Job: the blade for the clockwise rotors of a small quadcopter, seen from above. Two blades make a rotor.

Each swings freely on a hub post 3.4 mm in diameter, 5.5 mm from the motor shaft, in a gap 1.8 mm high between two flat bars 5.6 mm wide. For packing it must swing at least 115° from straight. The spin alone straightens it in flight. The drone's body begins 66 mm from the shaft.

A rotor must lift 0.38 N in hover at about 7,500 rpm, with no more than 0.005 N·m from the motor. Top speed is 10,500 rpm. Blades will hit grass, furniture and fingers, and owners buy spares. We need 400,000 a year for new drones.

Strikes decide the material: PA6 bends and recovers where a stiffer plastic would chip. It is injection moulded in one piece.

The tip runs at 60.5 mm from the shaft, which leaves over 5 mm to the body. The chord grows to 14 mm near mid-span and narrows toward the tip. The pitch falls from 19° near the root to 9° at the tip, because the outer sections move faster. Thickness goes from 1.4 mm down to 0.7 mm, with edges of 0.55 mm that still fill and don't cut like a knife.

The root is a ring, 6.2 mm across and 1.6 mm thick, with a 3.6 mm hole. That gives 0.2 mm of play both ways, so the blade swings freely. At 10,500 rpm 0.6 g at 30 mm pulls about 22 N. The ring's two sides offer 4.2 mm², so the stress is 5 MPa. Lift and torque are to be tested on a stand.

The anticlockwise rotors take a mirrored blade that fits the same posts, and by shape alone an owner can easily mistake one for the other. On the wrong rotor a blade pushes down, and the drone can flip at take-off. So this blade has a letter B moulded on its top, 3 mm high and raised 0.2 mm, between 15 and 20 mm from the shaft. The drone must also show where a B belongs: the arms' designer is asked for a B of the same size beside each clockwise motor and an A beside the others, and the mirrored blade's designer for an A on that blade.

The part in CadQuery (millimetres):

```python
"""Blade B."""

import math
import cadquery as cq

BLADE_PIVOT = 5.5
HUB_POST = 3.4
ROOT_D, ROOT_THICK, BLADE_EDGE, TIP_ROUND = 6.2, 1.6, 0.55, 1
BLADE = [  # radius, leading edge, trailing edge, pitch angle, rise, thickness
    (7.5, 2.1, -2.1, 0, 0, 1.4), (9.5, 2.9, -2.9, 4, 0.05, 1.4), (12, 4, -4.6, 15, 0.4, 1.3), (15, 4.9, -6.4, 19, 0.7, 1.2),
    (21, 5.6, -7.9, 18, 0.7, 1.1), (28, 5.6, -8.4, 17, 0.7, 1), (36, 5.3, -8.1, 14.5, 0.7, 1), (44, 4.6, -7, 12, 0.7, 0.9),
    (52, 3.6, -5.2, 10, 0.7, 0.8), (57, 2.9, -3.7, 9, 0.7, 0.8), (60.5, 2.3, -2.3, 9, 0.7, 0.7),
]
# The letter B, which tells this blade from its mirror image
LETTER_AT, LETTER_RISE = (16.5 - BLADE_PIVOT, -1.5), 0.2
LETTER = [(0, 0), (2, 0, 0.6), (2, 1.2, 0.3), (1.6, 1.5), (2, 1.8, 0.3), (2, 3, 0.6), (0, 3)]
LETTER_HOLES = [[(0.5, y), (1.4, y, 0.2), (1.4, y + 0.75, 0.2), (0.5, y + 0.75)] for y in (0.5, 1.75)]


def slope(angle):
    return math.tan(math.radians(angle))


def prism(points, dx, dy):
    """An upright prism from corners (x, y) or (x, y, radius), moved by dx, dy."""
    body = cq.Workplane("XY", origin=(dx, dy, -3)).polyline([p[:2] for p in points]).close().extrude(8)
    for x, y, *r in points:
        if r:
            body = body.edges(cq.selectors.NearestToPointSelector((x + dx, y + dy, 1))).fillet(r[0])
    return body


def faired(rows, count):
    """Rows at even steps of their first number, on curves that pass through the given ones and never overshoot."""
    steps = [b[0] - a[0] for a, b in zip(rows, rows[1:])]
    rates = [[(v - u) / h for u, v in zip(a, b)] for a, b, h in zip(rows, rows[1:], steps)]
    slopes = [rates[0], *([2 * p * q / (p + q) if p * q > 0 else 0 for p, q in zip(a, b)] for a, b in zip(rates, rates[1:])), rates[-1]]
    out = []
    for i in range(count):
        at = rows[0][0] + sum(steps) * i / (count - 1)
        k = next((k for k, h in enumerate(steps) if (at - rows[k][0]) / h <= 1), len(steps) - 1)
        t, h = (at - rows[k][0]) / steps[k], steps[k]
        out.append([(1 + 2 * t) * (1 - t) ** 2 * a + t * (1 - t) ** 2 * h * p + t * t * (3 - 2 * t) * b + t * t * (t - 1) * h * q
                    for a, b, p, q in zip(rows[k], rows[k + 1], slopes[k], slopes[k + 1])])
    return out


def blade_stations():
    """At each station: points along the camber line from the leading edge, with the thickness there."""
    stations = []
    for radius, lead, trail, pitch, rise, thick in faired(BLADE, 22):
        line = []
        for t in (0, 0.12, 0.35, 0.6, 0.82, 1):
            y, belly = lead + (trail - lead) * t, math.sin(math.pi * t ** 0.7)
            z = rise + (y - (lead + trail) / 2) * slope(pitch) + belly * 0.04 * (lead - trail) * min(pitch / 10, 1)
            line.append((cq.Vector(radius - BLADE_PIVOT, y, z), BLADE_EDGE + (thick - BLADE_EDGE) * belly))
        stations.append(line)
    return stations


def blade():
    """Turns anticlockwise, seen from above; the origin is the middle of its root."""
    sections = []
    for line in blade_stations():
        upper, lower = [[p + cq.Vector(0, 0, s * t / 2) for p, t in line] for s in (1, -1)]
        sections.append(cq.Wire.assembleEdges([
            cq.Edge.makeSpline(upper, parameters=list(range(6))),
            cq.Edge.makeLine(upper[-1], lower[-1]),
            cq.Edge.makeSpline(lower[::-1], parameters=list(range(6))),
            cq.Edge.makeLine(lower[0], upper[0]),
        ]))
    (x0, lead0, trail0, *_), (x1, lead1, trail1, *_) = BLADE[-2:]
    plan = [(x0, lead0 + 0.3), (x1, lead1 - 0.05, TIP_ROUND), (x1, trail1 + 0.05, TIP_ROUND), (x0, trail0 - 0.3), (x0, -20), (x1 + 5, -20), (x1 + 5, 20), (x0, 20)]
    root = (
        cq.Workplane("XY", origin=(0, 0, -ROOT_THICK / 2))
        .circle(ROOT_D / 2)
        .circle(HUB_POST / 2 + 0.1)
        .extrude(ROOT_THICK)
    )
    return (
        cq.Workplane(obj=cq.Solid.makeLoft(sections))
        .cut(prism(plan, -BLADE_PIVOT - 0.05, 0))  # rounds the tip's corners
        .union(root)
    )


def letter_on(top):
    """The letter, raised evenly above the slanting top of a blade."""
    letter = prism(LETTER, *LETTER_AT).intersect(top.translate((0, 0, LETTER_RISE)))
    for hole in LETTER_HOLES:
        letter = letter.cut(prism(hole, *LETTER_AT))
    return letter


piece = blade().mirror("XZ")
result = piece.union(letter_on(piece))  # after the mirroring, so that it reads the right way round
```
